Two equal gears pass the drive of a robot's last axis from one short shaft to another, 100 mm apart, in a shallow pocket. Distances start at the outer face of the shaft's bearing.

- Shaft seat: 12.005 mm diameter, ending at 12.2 mm, M4 thread in its end; key 4 x 4 x 10 mm, sunk 2.5 mm.
- The bearing's inner ring, 15 mm bore, must be clamped by the gear.
- Screw heads on a 59 mm circle stand up to 4 mm.
- Cover at 19.4 mm; pocket radius 53 mm.
- Peak torque 14 N m, reversing, up to 3,000 rpm, no play allowed on the shaft.
- 400 a year.

Equal gears at 100 mm need a 100 mm pitch circle; module 2 gives 50 teeth and 104 mm over the tips, 1 mm inside the pocket's wall. The teeth are 12 mm wide. A 22 mm hub holds them 5 mm off the bearing, clear of the 4 mm screw heads, and presses on its inner ring.

A key alone would work loose under reversing torque, so the gear is shrunk on. The bore is 11.985 mm, 0.02 under the shaft. At a friction of 0.12 I estimate a grip of about 50 N m before the keyway's loss, against 14. The key is a back-up.

The end screw's washer sits in a recess 18 mm across and 4.5 deep, so the head stays 1.4 mm short of the cover. The gear is 16MnCr5, hobbed, broached, case-hardened and ground, since its teeth run at up to 16 m/s.

The model, in CadQuery:

```python
"""Cross gear. z = 0 is the teeth's face on the cover's side; z runs toward the bearing, which the hub meets at z = 17."""

import math
import cadquery as cq

BACKLASH = 0.12
SHRINK = 0.015  # the wrist gears' bores are so much under size: the fits carry over twice the peak torque, and the keys back them up
KEY_WIDE, KEY_HIGH, KEY_SUNK = 4, 4, 2.5
WASHER_D = 16
WASHER_ROOM = 2
CHEEK_FLOOR = 84
MODULE, TEETH, WIDE = 2, 50, 12
CROSS_GEAR_AT = 94
CROSS_RECESS = 101.5
CARTRIDGE_FLANGE_T = 5


def tooth_angle(module, teeth, radius, backlash=BACKLASH):
    """Half the angle that a 20 degree involute tooth fills at a radius."""
    pitch_r, pressure = module * teeth / 2, math.radians(20)
    roll = math.acos(min(1, pitch_r * math.cos(pressure) / radius))
    return (math.pi * module / 2 - backlash) / (2 * pitch_r) + math.tan(pressure) - pressure - math.tan(roll) + roll


def spur_teeth(module, teeth, wide, heights=(-1.25, 0, 1)):
    pitch_r, step = module * teeth / 2, 2 * math.pi / teeth
    radii = [pitch_r + module * k for k in heights]

    def flank(k, side):
        turns = [k * step + side * tooth_angle(module, teeth, r) for r in radii]
        return [(r * math.cos(t), r * math.sin(t)) for r, t in zip(radii, turns)]

    profile = cq.Workplane("XY").moveTo(*flank(0, -1)[0])
    for k in range(teeth):
        rise, fall = flank(k, -1), flank(k, 1)[::-1]
        if k:
            profile = profile.lineTo(*rise[0])
        profile = profile.threePointArc(*rise[1:]).lineTo(*fall[0]).threePointArc(*fall[1:])
    return profile.close().extrude(wide)


CROSS_GEAR_END = CROSS_GEAR_AT + WIDE
HUB_D, HUB_END = 22, CROSS_GEAR_END - CHEEK_FLOOR - CARTRIDGE_FLANGE_T
BORE = 12 - SHRINK
RECESS_D, RECESS_FLOOR = WASHER_D + WASHER_ROOM, CROSS_GEAR_END - CROSS_RECESS
HUB_EDGE, BORE_EDGE = 0.3, 0.5

hub = cq.Workplane("XY").circle(HUB_D / 2).extrude(HUB_END).faces(">Z").edges().chamfer(HUB_EDGE)

# the washer's recess and the bore, with a lead-in on every proud corner
bore = (
    cq.Workplane("XZ")
    .polyline([
        (0, 0),
        (RECESS_D / 2 + BORE_EDGE, 0),
        (RECESS_D / 2, BORE_EDGE),
        (RECESS_D / 2, RECESS_FLOOR),
        (BORE / 2 + BORE_EDGE, RECESS_FLOOR),
        (BORE / 2, RECESS_FLOOR + BORE_EDGE),
        (BORE / 2, HUB_END - BORE_EDGE),
        (BORE / 2 + BORE_EDGE, HUB_END),
        (0, HUB_END),
    ])
    .close()
    .revolve(360, (0, 0), (0, 1))
)

keyway_top = BORE / 2 - KEY_SUNK + KEY_HIGH + 0.3
keyway = cq.Workplane("XY").box(keyway_top, KEY_WIDE, HUB_END, centered=(False, True, False))

result = spur_teeth(MODULE, TEETH, WIDE).union(hub).cut(bore).cut(keyway)
```
